A belt actuator's beam needs a head at each end, one design for both: 800 a year, at low cost. Measure from the beam's end, the base and the centre line.

The beam, 55.6 mm wide, has M4 threads 23.8 mm out at heights 11.5 and 54.3, and 4 mm dowels 22 mm out at 33.4. The belt, 18 mm wide, enters between heights 24 and 52. The pulley's axle is at height 38.1; at one end it turns in side plates whose inner faces are 38.1 mm apart, held by M4 screws on 46 x 66 mm centred at 57.6 along and 39.7 high, and located by 4 mm dowels pressed into the head 33 mm above and below that centre. At the other it sits in a yoke, 37.6 wide and 32 high, reaching from 29.6 to 72.6 mm and moving 9 mm outward. Two M4 screws 11.1 mm above and below the axle pull it with 1,334 N and must be lockable. A 12 mm rubber stop sits at height 62. A 34 mm sealing band arrives at 73.2 and is clamped by a 12 mm bar, whose two M4 screws sit 6 mm along and 22.5 mm out.

One head can serve both ends if its sides are open and the side plates do the rest. So I make a frame: a flange 57.2 mm wide and 20.6 mm thick against the beam, and a body 38.1 mm wide with a pocket right through it.

The pocket runs from 21.6 to 82 mm and is 52 mm high, room for the yoke and its 9 mm of travel. A 26 × 32 mm window lets the belt in. The end wall is 12.6 mm thick. The yoke's screws bend it by 667 N × 14.9 mm = 9.9 N m; beside its 9.5 mm centre hole that is 9,900 / (28.6 × 12.6² / 6) = 13 MPa. M4 threads cross both screw holes from the side, for set screws that lock them.

The flange has counterbored screw holes, dowel holes and a 6 mm deep seat for the stop. Its top is stepped down to 73.2 mm for the band's clamp. It is milled from 6061 billet: a casting would need tooling and still be machined on all these faces.

The model, in build123d:

```python
"""Head. Serves both ends: thin covers close it at the idler, bearing plates at the drive."""

from build123d import *

REAM_STOCK = 0.2
REAM_SHORT = 0.6
PITCH = {3: 0.5, 4: 0.7, 5: 0.8, 6: 1.0}  # ISO metric coarse
CLEAR = {3: 3.4, 4: 4.5, 5: 5.5, 6: 6.6}
CBORE = {3: 6.2, 4: 7.6, 5: 10}
DOWEL_D = 4
DOWEL_DEPTH = 6.5
DOWEL_TIGHT = 0.02
CROWN_Z = 73.2
BALL_Z = 62
AXLE_Z = 38.1
BUMPER_D, BUMPER_SEAT = 12, 6
HEAD_L, HEAD_H, HEAD_W, FLANGE_L, BODY_W, HEAD_R = 94.6, 79.4, 57.2, 20.6, 38.1, 6.35
AXLE_X = (FLANGE_L + HEAD_L) / 2
POCKET_X0, POCKET_X1, POCKET_H, POCKET_R = 21.6, 82, 52, 6.5
WINDOW_W, WINDOW_H, WINDOW_R = 26, 32, 4.5
HEAD_SCREW_Y, HEAD_SCREW_Z, HEAD_SEAT_X = 23.8, (11.5, 54.3), 15
HEAD_DOWEL_Y, HEAD_DOWEL_Z = 22, 33.4
SIDE_SCREW_X, SIDE_SCREW_Z, SIDE_THREAD = 46, 66, 12
TENSION_Z, LOCK_X, SINK = 11.1, 87.1, 4.2
PLUG_HOLE = 9.5
CLAMP_L = 12
CLAMP_SCREW_Y = 22.5
CLAMP_THREAD = 9.5
STEP_L = 12.2
SIDES = (-1, 1)
HIGH = (Align.CENTER, Align.CENTER, Align.MAX)
RIGHT = (1, 0, 0)
LEFT = (-1, 0, 0)
FRONT = (0, -1, 0)


def grid(a, b):
    """The corners of a centred rectangle."""
    return [(i * a / 2, j * b / 2) for i in SIDES for j in SIDES]


HEAD_SCREWS = [(s * HEAD_SCREW_Y, z) for s in SIDES for z in HEAD_SCREW_Z]
HEAD_DOWELS = [(s * HEAD_DOWEL_Y, HEAD_DOWEL_Z) for s in SIDES]
SIDE_SCREWS = [(AXLE_X + a, HEAD_H / 2 + b) for a, b in grid(SIDE_SCREW_X, SIDE_SCREW_Z)]
SIDE_DOWELS = [(AXLE_X, HEAD_H / 2 + s * SIDE_SCREW_Z / 2) for s in SIDES]


def on(normal, points):
    """Places on a face that looks along normal."""
    return Locations(*[Plane(p, z_dir=normal).location for p in points])


def hole(d, depth):
    Cylinder(d / 2, depth, align=HIGH, mode=Mode.SUBTRACT)


def tapped(d, depth):
    """A blind thread, drilled three pitches deeper."""
    hole(d, depth)
    hole(d - PITCH[d], depth + 3 * PITCH[d])


def reamed(d, depth):
    """A blind dowel hole, drilled a little deeper than it is reamed."""
    hole(d, depth)
    hole(round(d - REAM_STOCK, 1), depth + REAM_SHORT)


with BuildPart() as head:
    with BuildSketch(Plane.XZ) as side:
        Rectangle(HEAD_L, HEAD_H, align=Align.MIN)
        fillet(side.vertices().group_by(Axis.X)[-1], HEAD_R)
        with Locations(((POCKET_X0 + POCKET_X1) / 2, AXLE_Z)):
            RectangleRounded(POCKET_X1 - POCKET_X0, POCKET_H, POCKET_R, mode=Mode.SUBTRACT)
    extrude(amount=BODY_W / 2, both=True)
    Box(FLANGE_L, HEAD_W, HEAD_H, align=(Align.MIN, Align.CENTER, Align.MIN))
    with Locations((0, 0, CROWN_Z)):
        Box(STEP_L, HEAD_W, HEAD_H - CROWN_Z, align=(Align.MIN, Align.CENTER, Align.MIN), mode=Mode.SUBTRACT)
    with Locations(*[(CLAMP_L / 2, s * CLAMP_SCREW_Y, CROWN_Z) for s in SIDES]):
        tapped(4, CLAMP_THREAD)
    with BuildSketch(Plane.YZ):
        with Locations((0, AXLE_Z)):
            RectangleRounded(WINDOW_W, WINDOW_H, WINDOW_R)
    extrude(amount=POCKET_X0, mode=Mode.SUBTRACT)
    with on(LEFT, [(0, 0, BALL_Z)]):
        hole(BUMPER_D, BUMPER_SEAT)
    with on(LEFT, [(0, y, z) for y, z in HEAD_DOWELS]):
        reamed(DOWEL_D, DOWEL_DEPTH)
    with on(RIGHT, [(FLANGE_L, y, z) for y, z in HEAD_SCREWS]):
        hole(CLEAR[4], FLANGE_L)
        hole(CBORE[4], FLANGE_L - HEAD_SEAT_X)
    with on(RIGHT, [(HEAD_L, 0, AXLE_Z + s * TENSION_Z) for s in SIDES]):
        hole(CLEAR[4], HEAD_L - POCKET_X1)
        hole(CBORE[4], SINK)
    with on(RIGHT, [(HEAD_L, 0, AXLE_Z)]):
        hole(PLUG_HOLE, HEAD_L - POCKET_X1)
    for s in SIDES:
        with on((0, s, 0), [(x, s * BODY_W / 2, z) for x, z in SIDE_SCREWS]):
            tapped(4, SIDE_THREAD)
        with on((0, s, 0), [(x, s * BODY_W / 2, z) for x, z in SIDE_DOWELS]):
            reamed(DOWEL_D - DOWEL_TIGHT, DOWEL_DEPTH)
    with on(FRONT, [(LOCK_X, -BODY_W / 2, AXLE_Z + s * TENSION_Z) for s in SIDES]):
        hole(4, BODY_W)

result = head.part
```
